Two of these carry a bench's seat, their inner faces 100 mm apart. From the main hinge (x forward, z up, seat level), each holds a flanged bush of 18 mm at the origin, M12 pivot bolts for the seat post at (368, −88) and a foot holder at (413, −84), and 16 mm cross ties at (85, −93) and (311, −60). The seat's mounting plate lies at z = 9, from x = 166 to 386. The holder's 14 mm stop spacer swings at 71.5 mm radius, from 64.5° to 34.5° below forward, and must be stopped at both ends. These axes tip with the seat, by up to 20°; the upright backrest's cushion then reaches down to (−9, −58) and (39, −81). At every backrest angle, from upright to 15° head down, the cushion's underside passes 17 mm from the hinge. The backrest's stop nose sweeps 26 to 38 mm from the hinge, from 40° above forward to 120° below. A 5.9 kN load at the seat's rear edge puts 4 kN on the hinge pair. 4,000 a year.

The straight line from hinge to seat is blocked by the backrest, so the plate goes behind and under it. It runs back from the hinge, dips below the cushion's end, and rises to a flat top edge that carries the mounting plate from x = 208 to 301.

Round the bush only 15 mm of radius is left, 2 mm short of the cushion's underside and well inside the nose's sweep. A throat below it lets the nose pass. There the plate is about 29 mm wide, and most stressed; beside the bush it is only 26 mm, but the lever is less than half. The hinge's 4 kN acts some 37 mm to the side: 148 Nm on two 5 mm plates is about 105 MPa, plus 14 MPa of direct load. That suits S235.

An arc slot 14.8 mm wide lets the stop spacer run, and its ends are the stops. A laser cuts the whole outline, so the curves cost little. The bush seats are reamed in line after welding, and masked when the plates are powder coated.

The model, in OpenSCAD:

```openscad
// Side plate, drawn flat from the main hinge: x is forward, y is up (the brief's z), and z is the thickness.

$fn = 96;

PLATE = 5;
PIVOT_HOLE = 12.5;
WELD_PLAY = 0.3;
STOP_SPACER_TUBE = [14, 1.8];
BUSH_D = 18;
SEAT_LIFT = 14;
MOUNT_Z = SEAT_LIFT - PLATE;
SIDE_PLATE = [
    [28.5, 26.5, 15], [-55, -4.5, 30], [-34, -163, 115], [141, -163, 200], [279, -92, 100], [356, -92, 80],
    [442, -187, 38], [524, -187, 38], [451, -52, 130], [336, -11, 40], [304, -11, 8], [301, MOUNT_Z, 0],
    [208, MOUNT_Z, 0], [186, -74, 75], [32, -84, 40], [-14, -61, 8], [-23, -33, 10], [-13, -15, 6], [8, -18, 10]
];
TIE_D = 16;
TIES = [[85, -93], [311, -60]];
SLIDE_PIVOT = [368, -88];
ARM_PIVOT = [413, -84];
ARM_ANGLE = -64.5;
ARM_SWING = 30;
STOP_AT = 71.5;
STOP_SLOT = STOP_SPACER_TUBE[0] + 0.8;

// The point at a radius and an angle in degrees.
function polar(radius, angle) = radius * [cos(angle), sin(angle)];

// Points along an arc, at most a degree apart.
function arc(centre, radius, from, to) =
    let (steps = ceil(abs(to - from)))
    [for (i = [0:steps]) centre + polar(radius, from + (to - from) * i / steps)];

// The points that round corner b, between a and c.
function fillet(a, b, c, radius) =
    let (
        u = (a - b) / norm(a - b),
        v = (c - b) / norm(c - b),
        half = acos(u * v) / 2,
        centre = b + (u + v) / norm(u + v) * radius / sin(half),
        first = b + u * radius / tan(half) - centre,
        from = atan2(first[1], first[0]),
        turn = sign(cross(v, u)) * (180 - 2 * half)
    )
    arc(centre, radius, from, from + turn);

// An outline from corners [x, y, radius].
module rounded(corners) {
    n = len(corners);
    points = [for (c = corners) [c[0], c[1]]];
    polygon([
        for (i = [0:n - 1])
            each corners[i][2] > 0
                ? fillet(points[(i + n - 1) % n], points[i], points[(i + 1) % n], corners[i][2])
                : [points[i]]
    ]);
}

spare = (STOP_SLOT - STOP_SPACER_TUBE[0]) / 2 / STOP_AT * 180 / PI;
start = ARM_ANGLE + spare;
end = ARM_ANGLE + ARM_SWING - spare;
inner = STOP_AT - STOP_SLOT / 2;
outer = STOP_AT + STOP_SLOT / 2;

// its ends stop the leg holder
module stop_slot() {
    // the round ends supply the end points of the long arcs
    translate(ARM_PIVOT)
        polygon(concat(
            arc([0, 0], inner, start + 1, end - 1),
            arc(polar(STOP_AT, end), STOP_SLOT / 2, end + 180, end),
            arc([0, 0], outer, end - 1, start + 1),
            arc(polar(STOP_AT, start), STOP_SLOT / 2, start, start - 180)
        ));
}

module plate() {
    linear_extrude(PLATE)
        difference() {
            rounded(SIDE_PLATE);
            circle(d = BUSH_D);
            for (p = [SLIDE_PIVOT, ARM_PIVOT])
                translate(p) circle(d = PIVOT_HOLE);
            for (p = TIES)
                translate(p) circle(d = TIE_D + WELD_PLAY);
            stop_slot();
        }
}

plate();
```
